- One of a pair that carries a switch box above an actuator; 6,000 a year.
- Datum: the actuator's shaft axis on its flat top. This foot stands on one side; the other is turned half round.
- Actuator: two M5 threads, 40 out from the axis and 30 apart.
- Box bracket: a downward leg whose inner face is 24 out, with two 4.5 holes for M4 bolts, 30 apart and 10 up. Its width varies a little with bending. The bracket's top plate has its underside 21.5 up.
- The shaft turns between the feet with a 30 mm washer on it, and a spanner must reach it from front or back.
- Load: the box's weight and the odd knock.
- Hosed-down pump room.

An L-shaped foot in 2 mm DC01 sheet is enough for a light box. At 6,000 a year it is stamped and bent once, then painted black against the wet.

The upright's outer face stands 24 mm from the axis, flat against the bracket's leg. Its inner face, at 22, clears the shaft's washer by 7 mm and leaves the front and back open for a spanner. It is 16.5 mm high: that gives the bolt holes at 10 mm proper edge metal and stays 5 mm under the bracket's top.

The base holes are slots, 18 × 5.5 mm, that run square to the upright. The foot can slide until it meets the bracket's leg, so bending errors are taken up before the M5 screws are tightened. The foot is 50 mm wide, with 3 mm corners.

The model, in CadQuery:

```python
"""Foot."""

import cadquery as cq

SIDES = (1, -1)


def corners(x, y):
    return [(x, y), (-x, y), (-x, -y), (x, -y)]


DECK_HOLES = corners(40, 15)  # VDI/VDE 3845: M5 on 80 x 30
SHEET_T = 2
BEND_R = 1
BRACKET_W = 50
LEG_X = 24
FOOT_X = 49
FOOT_H = 16.5
FOOT_SLOT = (18, 5.5)
FOOT_SLOT_X = 37
LEG_BOLT_Y = 15
LEG_BOLT_Z = 10
LEG_HOLE = 4.5
BRACKET_CORNER = 3

x = LEG_X - SHEET_T
foot = (
    cq.Workplane("XZ")
    .moveTo(x, FOOT_H)
    .lineTo(x, BEND_R + SHEET_T)
    .tangentArcPoint((x + BEND_R + SHEET_T, 0), relative=False)
    .lineTo(FOOT_X, 0)
    .lineTo(FOOT_X, SHEET_T)
    .lineTo(LEG_X + BEND_R, SHEET_T)
    .tangentArcPoint((LEG_X, SHEET_T + BEND_R), relative=False)
    .lineTo(LEG_X, FOOT_H)
    .close()
    .extrude(BRACKET_W / 2, both=True)
    .edges("(|Z and >X) or (|X and >Z)")
    .fillet(BRACKET_CORNER)
)

slots = (
    cq.Workplane("XY")
    .pushPoints([(FOOT_SLOT_X, y) for x, y in DECK_HOLES if x > 0])
    .slot2D(*FOOT_SLOT)
    .extrude(SHEET_T)
)

leg_holes = (
    cq.Workplane("YZ")
    .pushPoints([(s * LEG_BOLT_Y, LEG_BOLT_Z) for s in SIDES])
    .circle(LEG_HOLE / 2)
    .extrude(LEG_X + SHEET_T)
)

result = foot.cut(slots).cut(leg_holes)
```
